Cutting strawberry stalks about 1.4 mm thick, with some 15 N, is this part's whole job. It rides on one of two gripper fingers that close on a middle plane, x = 0; y runs back from the fingertips and h is the height above the finger's flank, on which the part lies. That finger spans x = 4.3 to 10.5 at its tip and widens to 13.1 at y = 27. It has pilot holes for 2.2 mm tapping screws at (9, 21) and (7.6, 9). Below the cut, 5 mm sponge pads hold the stalk from y = 9 to 27. The opposite finger has a slot from h = −0.45 to 0.75 whose mouth is at x = 0.7 and which is 2.5 mm deep. The cut must finish even if each finger bends 0.25 mm. Stalks arrive from the tips. Plant juice is constant, a worn part must not go back on upside down, and 1,000 are needed yearly.

The part needs a hard edge that juice does not rust, so it is 420 stainless: laser-cut from 0.5 mm sheet, hardened, ground to its edge and passivated.

The edge lies at x = −0.7, so it passes 1.4 mm into the opposite slot. Two fingers bending 0.25 mm each take 0.5 mm of that, and the stalk is still cut through. The slot's end remains 1.1 mm away.

The thin sheet passes the slot with 0.45 mm below and 0.25 mm above. The bevel, 17°, is on the upper side only, and the flat side lies on the finger.

The front slopes at 30° from the finger's inner face to the edge. It leads a stalk in between the pads, and the straight edge behind it, 18 mm long, covers their length.

The two 2.4 mm screw holes are staggered, 9 and 7.6 mm from the middle. They alone would not keep a worn blade from going back on upside down: turned over end for end, its holes change places and still take both screws, with the edge 13° askew. So the blade has a third hole, 3 mm wide, at (6, 17), and the finger's designer is asked for a 2 mm peg there, 1 mm high. A blade turned over has this hole 3.4 mm away from the peg, and can't lie flat. The right way up, it has 0.5 mm of room all round the peg, so the screws alone locate it. With the peg, the blade fits one way only. Until the finger has it, a worn blade can still go back on upside down.

The model, in build123d:

```python
"""Blade."""

import math
from types import SimpleNamespace as Sizes
from build123d import *

PAD = Sizes(thick=5, length=18, width=8, drop=1)  # firm closed-cell sponge, 150 kPa at 25%: 12 N pad on pad, 2 N on a 1.4 stalk
OVERLAP = 0.7  # how far each pad, the blade and the anvil pass the middle when the jaws are shut
FINGER = Sizes(at=124, step=166, end=202, root=16, tip=10, inner=PAD.thick - OVERLAP, outer=(14, 10.5), stalk_at=186, blade_screws=[(9, 181), (7.6, 193)])
BLADE = Sizes(thick=0.5, heel=175, bevel=17, lead_in=30)
BLADE_POINTS = [(x, FINGER.end - z) for x, z in FINGER.blade_screws]  # staggered, but a blade turned over end for end still fits both screws, 13° askew
PEG = Sizes(at=(6, 17), hole=3)  # room for a 2 mm peg that the finger still lacks, and that will let the blade lie flat one way only


def cutter_blank():
    """Its front slopes from the finger's face to the edge, and leads a stalk in between the pads."""
    length, slope = FINGER.end - BLADE.heel, PAD.thick / math.tan(math.radians(BLADE.lead_in))
    with BuildSketch(mode=Mode.PRIVATE) as blank:
        Polygon((-OVERLAP, length), (-OVERLAP, slope), (FINGER.inner, 0), (FINGER.outer[1], 0), (FINGER.outer[0] - 1, length), align=None)
        fillet(blank.vertices().sort_by(Axis.X)[-2:], 1.5)
        with Locations(*BLADE_POINTS):
            Circle(1.2, mode=Mode.SUBTRACT)
    return blank.sketch


edge = -OVERLAP
with BuildPart() as blade:
    extrude(cutter_blank(), amount=BLADE.thick)
    with BuildSketch(Plane.XZ):
        Polygon((edge, 0.05), (edge + 3, 0.05 + 3 * math.tan(math.radians(BLADE.bevel))), (edge, 2), align=None)
    extrude(amount=BLADE.heel - FINGER.end, mode=Mode.SUBTRACT)
    with Locations(PEG.at):
        Hole(PEG.hole / 2)

result = blade.part
```
